When a motor's holding brake closes, its lined disc is squeezed against this stationary plate. Depths run from the lining's face, away from the disc.
- Lining: a ring 102 to 126 mm across, pressed on with 1490 N.
- Three spacers, 10 mm across, end at depth 0 on a 138 circle, 120° apart. M5 screws pass through this part and the spacers into the brake's body.
- The plate takes half the brake's torque, 30 N m.
- The next wall stands at 6.7. A ring round the plate leaves 156.5 across.
- A toothed hub 48 across turns in the middle.
- The brake's release gap is only 0.2 mm, so the friction face must be flat.
- Yearly need: 4,000.

A flat ring with three holes is a laser-cutting job. Mild steel is strong enough, since the torque is only 30/(3 x 0.069) = 145 N at each screw.

Thickness is settled by the room and the flatness. I start from 6 mm plate and grind both faces, which leaves 5.6 and keeps 1.1 mm to the wall behind. The next plate, 8 mm, would not go in.

With 1.1 mm free, no screw head may stand out, so the holes are countersunk to 11.2 for flush M5 heads. The cone goes 2.85 deep and leaves 2.75 of straight hole under it.

The outside is 154, which gives 1.2 mm all round and 8 mm of metal beyond the screw circle. The 70 mm bore clears the hub by 11 and leaves 16 mm of plate inside the lining.

CAD program (CadQuery, mm):

```python
"""Fixed plate. z = 0 is the countersunk face, away from the lining; the lining's face (depth 0) is at z = 5.6."""

import math
import cadquery as cq

CLEAR = {2.5: 2.9, 3: 3.4, 4: 4.5, 5: 5.5, 6: 6.6, 8: 9}
BRAKE_D = 154
FIXED_PLATE_T = 5.6
FIXED_PLATE_BORE = 70
SPACER_M = 5
BRAKE_PCD = 138
SPACER_ANGLES = (30, 150, 270)


def polar(r, angle):
    return (r * math.cos(math.radians(angle)), r * math.sin(math.radians(angle)))


def circle_of(pcd, angles):
    return [polar(pcd / 2, angle) for angle in angles]


COUNTERSINK_D = 11.2  # ISO 10642, M5

plate = (
    cq.Workplane("XY")
    .circle(BRAKE_D / 2)
    .circle(FIXED_PLATE_BORE / 2)
    .extrude(FIXED_PLATE_T)
    # seen from below, y is reversed
    .faces("<Z")
    .workplane(origin=(0, 0, 0))
    .pushPoints([(x, -y) for x, y in circle_of(BRAKE_PCD, SPACER_ANGLES)])
    .cskHole(CLEAR[SPACER_M], COUNTERSINK_D, 90)
)

result = plate
```
